- Sweeps blasting grit off a crane rail ahead of each wheel, at up to 300 mm/s.
- Datum: the rail's underside, on its centre line.
- Rail: head 40 wide, top at 90. The wheels may let the carriage drift 5 mm to either side.
- Mounts on the wheel side of a steel guard plate, whose lower edge is at 92. The guard has two M5 threads, 15 mm either side of centre, at 104.
- Above it the carriage's end plate begins at 115.
- Below that height the wheel's flange turns 46 mm or more behind the guard.
- Must be quick to replace; 96 a year.

Grit under a wheel dents rail and tread, so the blade has to touch the rail all the time and still give way at a bump.

NBR sheet does that, and the laser cuts it with its holes in one pass. The lower edge is at 89.7, so it presses on the head by 0.3 mm. The guard backs it down to 92, but only while the blade trails. Ahead of the wheel the rail drags the lip away from the guard, and as drawn only the two screw heads hold it there: about 9.5 mm of rubber stand free below them, so the lip can lean back and let grit through. Before it is used, a steel strip 60 x 21 x 4 must go under the heads, with the same two holes and its lower edge at 92, and with M5 x 16 screws. Then only 2.3 mm stand free either way, and at 5 mm thick such a short lip scrapes and doesn't fold under.

The blade is 60 mm wide. That is 10 mm past the 40 mm head on each side, so a 5 mm drift never uncovers it.

Its top is at 113, 2 mm under the end plate. With the strip and button heads the whole stands less than 12 mm off the guard, well clear of the wheel. Two 5.5 mm holes and two screws make it a quick change.

The model, in CadQuery:

```python
"""Rail scraper, drawn lying flat: Y is the height above the rail's underside, and the face at the top of Z lies on the guard."""

import cadquery as cq

CLEAR = {4: 4.5, 5: 5.5, 6: 6.6, 8: 9, 10: 11, 12: 13.5, 20: 22}  # ISO 273 medium
RAIL = dict(height=90, foot=80, head=40, web=10, toe=8, toe_w=12, root=16, neck=54, chin=60, crown=6)  # GB/T 11264, 18 kg/m
SCRAPER = dict(width=60, top=113, t=5, press=0.3, screws=[(-15, 104), (15, 104)])

result = (
    cq.Workplane("XY")
    .moveTo(-SCRAPER["width"] / 2, RAIL["height"] - SCRAPER["press"])
    .lineTo(SCRAPER["width"] / 2, RAIL["height"] - SCRAPER["press"])
    .lineTo(SCRAPER["width"] / 2, SCRAPER["top"])
    .lineTo(-SCRAPER["width"] / 2, SCRAPER["top"])
    .close()
    .pushPoints(SCRAPER["screws"])
    .circle(CLEAR[5] / 2)
    .extrude(SCRAPER["t"])
)
```
